- Replaceable floor under the open impeller of a slurry pump; sand and stones up to 30 mm pass over it.
- Datum: the flat seat in the pump's casing, and the impeller's axis.
- The seat is a raised land about 190 mm across, with the pump's open chamber all round it. It is reached from above through a 194 mm bore in the casing's top. Slurry comes up through a 100 mm hole in the seat's middle.
- M8 threads in the seat at 75 mm either side of the axis.
- Impeller: 190 mm across, 2,200 rpm. Its vanes' edges run 9 mm above the seat, and the pump needs a gap of about 1 mm under them.
- Nothing may stand up into that gap.
- Changed on site from above, with the impeller out.
- 60 a year, plus spares.

Vanes passing at up to 22 m/s grind sand across this face, so it is wear steel of 450 HB rather than casing iron, and it is the piece that gets thrown away. At 8 mm thick it fills the 9 mm down to the required 1 mm gap.

It is a flat ring cut by laser: 192 outside, so it covers the seat and still passes through the 194 bore even with some grit left there, and 100 inside, level with the inlet, so there is no ledge for a stone.

Two screws hold it, and they must do so alone: the plate's rim stands in the pump's delivery pressure, which can creep under it. Even 3 bar under the whole plate and none above would lift it with only 6.3 kN, or 3.2 kN a screw, which an M8 bears with ease. Their 9 mm holes are countersunk to 18, so the heads lie flush under the vanes. At a radius of 75 each countersink keeps 16 mm of plate on the inside and 12 on the outside.

The model, in CadQuery:

```python
"""Wear plate."""

import cadquery as cq

CLEAR = {"M8": 9}
PLATE = 8
CSK_D = 18
EYE_BORE = 100
WEAR_PLATE_D = 192
WEAR_SCREWS = [(-150 / 2, 0), (150 / 2, 0)]

plate = (
    cq.Workplane("XY")
    .circle(WEAR_PLATE_D / 2)
    .circle(EYE_BORE / 2)
    .extrude(PLATE)
    .faces(">Z")
    .workplane(origin=(0, 0, PLATE))
    .pushPoints(WEAR_SCREWS)
    .cskHole(CLEAR["M8"], CSK_D, 90)
)

result = plate
```
